A pupil fits each wheel of a school robot by pushing one piece through the hub into the gearbox, without tools, and must be able to get it out again. Measured inward from the hub's outer face, the hub's cross-shaped hole runs 17 mm; after a 0.1 mm gap the output gear's matching socket runs from 17.1 to 35.6 mm, and behind it lies a round bore of 5.8 mm, 9 mm deep. Both crosses are 4.84 mm across with arms 1.84 mm wide at their narrowest. The tyre's edge stands 4 mm outside the hub's face, and nothing may pass it. The wheel carries 1.5 N at 6 mm from that face, and up to 0.14 N m when it is held. We need 40,000 a year for indoor use.

I fill the cross holes with a cross 4.8 mm over its tips and 1.8 mm across its arms, which leaves 0.04 mm to slide. The worst bending is where the gear's socket begins, 11.1 mm from the load. With a section modulus of about 7.0 mm³, 1.5 N gives 2.4 MPa, and 60 MPa is reached only at 38 N.

A head 6.4 mm across and 1.2 mm thick stays well inside the tyre's edge and holds the hub. At the other end two of the arms fade out, and the remaining pair is slit for 7 mm into a fork. Its lips, 5.6 mm across, close by 0.38 mm a side in the socket and open behind it with 0.2 mm of play. That strains the prongs by about 2 %, which suits acetal. Both lip faces are ramped, so a firm push or pull releases it. It is injection moulded, parted through the two forked arms.

The model, in CadQuery:

```python
"""Wheel axle. Z inward from under its head, which lies on the hub. Its forked tip snaps behind the output gear's socket."""

import cadquery as cq

PIN_D = 4.8
PIN_SLOT = 2
LIP_D = 5.5
LIP_RAMPS = (0.83, 0.45)
AXLE_D = 4.8
AXLE_ARM = 1.8
WALL = 1.6
MOTOR_X = 32
WHEEL_X = 58.6
HUB_BOSS = (-11, 6)
AXLE_HEAD = (6.4, 1.2)
FORK_LONG = 7
CATCH_PLAY = 0.2
SOCKET_Z = -3


def turned(profile):
    """A solid about Z from its half section (r, z)."""
    return cq.Workplane("XZ").polyline(profile).close().revolve(360, (0, 0, 0), (0, 1, 0))


def lip(tip):
    """The half section of a shank's end: one ramp lets it go at a pull of about 20 N, the other leads it in."""
    return [(PIN_D / 2, tip - LIP_RAMPS[0]), (LIP_D / 2 + 0.05, tip - LIP_RAMPS[1]), (PIN_D / 2 - 0.05, tip), (0, tip)]


tip = WHEEL_X - MOTOR_X + HUB_BOSS[1] - SOCKET_Z + CATCH_PLAY + LIP_RAMPS[0]
root = tip - FORK_LONG

slot = (
    cq.Workplane("XZ", origin=(0, 0, tip))
    .rect(PIN_SLOT, 2 * FORK_LONG)
    .extrude(LIP_D, both=True)
    .edges("|Y")
    .fillet(0.9)
)

axle = (
    cq.Workplane("XY")
    .rect(AXLE_ARM, AXLE_D + 1)
    .extrude(root - WALL)
    .intersect(turned([(0, 0), (AXLE_D, 0), (AXLE_D, root - WALL - AXLE_D + 1), (1, root - WALL), (0, root - WALL)]))
    .union(cq.Workplane("XY").rect(2 * LIP_D, AXLE_ARM).extrude(tip))
    .intersect(turned([(0, 0), (AXLE_D / 2, 0), *lip(tip)]))
    .faces(">Z")
    .edges("|X")
    .chamfer(0.4)
    .cut(slot)
    .union(cq.Workplane("XY").circle(AXLE_HEAD[0] / 2).extrude(-AXLE_HEAD[1]))
)

result = axle
```
